- One bar of a scissor frame that spaces the wheels of a pastry cutter. Its upper end also holds the screw that locks the frame.
- Positions from the lower pin's centre, along the bar:
  - 0 mm: 5.0 mm pin, turning.
  - 28.5 mm: 5.0 mm rivet shoulder, turning; 1.95 mm between the rivet's head and the next bar, of which 0.15 mm is to stay free.
  - 57 mm: lock screw with a square neck, 4.6 mm across flats, corners R0.8, 1.6 mm long. It must neither turn nor fall out.
- A parallel bar in the same layer comes within 12.4 mm, centreline to centreline.
- Loads: about 55 N square to the flat at the lower pin, carried by the rivet at 28.5 mm; 0.8 N m of tightening torque from the screw.
- Wet, floury, washed by hand.
- 100,000 a year.

The rivet's free length fixes the thickness at 1.8 mm. Bending peaks at the middle hole: 55 N × 28.5 mm = 1.6 N m. At 9.5 mm wide with a 5.1 mm hole, 4.4 mm of metal remains, a modulus of 2.4 mm³, so the stress is about 660 MPa. Annealed stainless would take a set. Hard-rolled 301 strip holds it, and needs no heat treatment that could warp a flat bar.

It is stamped, with all three holes pierced in the one piece so that their spacing repeats. The two turning holes are 5.1 mm, for 0.1 mm of play. The upper hole is a 4.5 mm square with R0.8 corners, 0.1 mm under the screw's neck, so the screw presses in and the flats take the torque. The neck is shorter than the link is thick, so it stays below the surface.

The ends are shallow arcs, 6.5 mm beyond the end holes, with R1 corners. At 9.5 mm wide the bar clears its parallel neighbour by 2.9 mm.

The part in CadQuery (millimetres):

```python
"""Lock link. The origin is the middle hole's centre: the lower pin is at Y = -28.5, the lock screw at Y = 28.5."""

from math import asin, cos, radians, tan
import cadquery as cq

LINK_SPAN = 57  # between a link's end holes
HOLE, PIVOT_HOLE = 4.5, 5.1  # the square hole across its flats, a press fit on the screw's neck; the two turning holes
LINK_W, LINK_T, LINK_END, CORNER_R = 9.5, 1.8, 6.5, 1
SQUARE_R = 0.8


def round_end_bar(crown, width, radius):
    """A bar with shallow round ends, blended into its sides."""
    slope = asin((width / 2 - CORNER_R) / (radius - CORNER_R)) - radians(1)
    apex = crown + radius * (1 / cos(slope) - 1)
    shoulder = apex - width / 2 * tan(slope)
    return (
        cq.Workplane("XY")
        .polyline([
            (width / 2, shoulder),
            (0, apex),
            (-width / 2, shoulder),
            (-width / 2, -shoulder),
            (0, -apex),
            (width / 2, -shoulder),
        ])
        .close()
        .extrude(LINK_T)
        .edges("|Z and (<X or >X)")
        .fillet(CORNER_R)
        .edges("|Z and (<Y or >Y)")
        .fillet(radius)
    )


def make_link():
    """The bar with its two turning holes, before the square one is cut."""
    return (
        round_end_bar(LINK_SPAN / 2 + LINK_END, LINK_W, LINK_END)
        .faces(">Z")
        .workplane(origin=(0, 0, 0))
        .pushPoints([(0, -LINK_SPAN / 2), (0, 0)])
        .hole(PIVOT_HOLE)
    )


square_hole = (
    cq.Workplane("XY", origin=(0, LINK_SPAN / 2, 0))
    .rect(HOLE, HOLE)
    .extrude(LINK_T)
    .edges("|Z")
    .fillet(SQUARE_R)
)  # takes the lock screw's neck

result = make_link().cut(square_hole)
```
